- Steadies the lower end of a sheet-metal chain guard by tying it to the soil shield below.
- Datum: an M8 bolt hole in the shield, 15 mm above the shield's bottom edge.
- The guard's lower edge begins about 56 mm above that hole, 12 degrees off vertical. Its outer face is flush with the shield's.
- The guard is 1.5 mm sheet and may be welded to. The shield must unbolt from it.
- Vibration from digging, knocks and thrown soil. The guard's other end has its own fixing.
- One per machine, 300 a year.

Since guard and shield are flush, a straight flat strip bridges them without a bend. I cut it by laser from 4.8 mm S235. The loads are only the guard's shaking and knocks, but the strip reaches 56 mm from bolt to guard and must be much stiffer than the 1.5 mm sheet it steadies.

It is 22 mm wide with round ends. Around the 9 mm bolt hole that leaves 6.5 mm of metal, and the lower end stays 4 mm above the shield's bottom edge, where roots would catch it.

Overall length is 138 mm. About half of that laps over the guard, so the weld spreads the load over a long strip of thin sheet instead of tearing its edge. The M8 hole has 1 mm of clearance to take up the welded guard's error.

CAD program (FreeCAD, mm):

```python
"""Feed guard tail. The origin lies off the part, on the axis about which the machine's digging arm lifts; the brief's bolt hole is at x = 38, y = -290. y points up, and z from the outer face toward the guard."""

import math
import FreeCAD as App
import Part
from FreeCAD import Vector

PLATE_5 = 4.76
CLEAR = {6: 6.6, 8: 9, 10: 11, 12: 13.5, 16: 17.5}
ARM_SLOPE = 23
COUNTER_U = 170
HOPPER_TILT = 39
TAIL_BOLT = Vector(38, -290, 0)


def polar(r, angle, about=Vector(0, 0, 0)):
    return about + Vector(r * math.cos(math.radians(angle)), r * math.sin(math.radians(angle)), 0)


def bearing_to(a, b):
    return math.degrees(math.atan2(b.y - a.y, b.x - a.x))


def slot_face(a, b, width):
    r, along = width / 2, bearing_to(a, b)
    a_left, a_end, a_right = [polar(r, along + turn, a) for turn in (90, 180, 270)]
    b_right, b_end, b_left = [polar(r, along + turn, b) for turn in (-90, 0, 90)]
    return Part.Face(Part.Wire([
        Part.Arc(a_left, a_end, a_right).toShape(),
        Part.LineSegment(a_right, b_right).toShape(),
        Part.Arc(b_right, b_end, b_left).toShape(),
        Part.LineSegment(b_left, a_left).toShape(),
    ]))


COUNTER = polar(COUNTER_U, -ARM_SLOPE - HOPPER_TILT)


def make_feed_guard_tail():
    tail = slot_face(polar(32, -125, COUNTER), TAIL_BOLT, 22).extrude(Vector(0, 0, PLATE_5))
    return tail.cut(Part.makeCylinder(CLEAR[8] / 2, PLATE_5, TAIL_BOLT))


result = make_feed_guard_tail()
Part.show(result)
```
